Heights are from the centre of a thermal switch; distances out are from the pump's axis.

- Task: carry heat from boiler and cooling water to the switch, so that it opens at 149 °C if water or oil runs low. In normal running it should sit at 120 to 135 °C.
- Boiler wall: 76.5 mm out, about 200 °C at the joint, free from −57 to −40 mm. Torch-brazed.
- Water tube: outer face 82.65 mm out, at +81 mm, about 45 °C. Torch-brazed.
- Switch: flat seat, two M3 screws at ±12 mm.
- Its housing: two M4 posts at ±20 mm.
- Room: 35 mm wide.
- 300 a year.

The switch temperature depends on where it sits between a hot end and a cold end, so I shape the heat path. Copper carries the heat with little influence from the air around. The strap is laser-cut from 4 mm sheet and bent twice, at 20°, to step in from the water tube to the boiler wall.

The upper blade is 28 mm wide, the foot only 14 mm. Below the switch the heat crosses about 23 mm of narrow strip and 20 mm of wide; above it, 81 mm of wide. That puts the switch near 45 + 155 × 0.55 = 130 °C. With a foot of full width it would reach about 146 °C, only 3 K short of tripping.

The flat blade is the seat for the switch, with only the housing's 1 mm aluminium back between them. The blade's 4 mm take the M3 and M4 threads directly, without nuts behind. Two spare M3 holes sit higher up. The real margin needs a test with water flowing.

CAD program (build123d, mm):

```python
"""Switch strap."""

from math import radians, tan
from build123d import *

BORE = 150
WALL = 1.5
R_OUT = BORE / 2 + WALL
TUBE_D = 6
BRAZE_GAP = 0.15
COIL_LIFT = TUBE_D / 2 + BRAZE_GAP
BOX_Z = 121
BOX_POSTS = (-20, 20)
STRAP_W, STRAP_T, STRAP_TOP, STRAP_R = 28, 4, 210, R_OUT + COIL_LIFT + TUBE_D / 2
STRAP_KNEE, STRAP_END, STRAP_FOLD, STRAP_FOOT_W = 96, 64, 20, 14
STRAP_HOLES = (48, 66)  # spare tapped holes above the box
SWITCH_SCREWS = (-12, 12)


def sheet_section(profile, thickness, corner):
    """Sheet of even thickness on the right of a profile with round corners."""
    with BuildSketch(Plane.XZ) as section:
        with BuildLine():
            FilletPolyline(*profile, radius=corner)
            offset(amount=thickness, side=Side.RIGHT)
        make_face()
    return section.sketch


def strap_profile():
    """The strap's face toward the casing: height from the switch, and distance out from the strap's front."""
    knee, drop = STRAP_KNEE - BOX_Z, STRAP_R - R_OUT
    return [(STRAP_TOP - BOX_Z, -STRAP_T), (knee, -STRAP_T),
            (knee - drop / tan(radians(STRAP_FOLD)), -STRAP_T - drop), (STRAP_END - BOX_Z, -STRAP_T - drop)]


with BuildPart() as strap:
    extrude(sheet_section(strap_profile(), STRAP_T, (STRAP_T, 2 * STRAP_T)), STRAP_FOOT_W / 2, both=True)
    with BuildSketch(), Locations((BOX_POSTS[0], 0)):
        Rectangle(STRAP_TOP - BOX_Z - BOX_POSTS[0], STRAP_W, align=(Align.MIN, Align.CENTER))
    extrude(amount=-STRAP_T)
    for d, places in ((4, BOX_POSTS), (3, SWITCH_SCREWS + STRAP_HOLES)):
        with Locations([(x, 0) for x in places]):
            Hole(d / 2)

result = strap.part
```
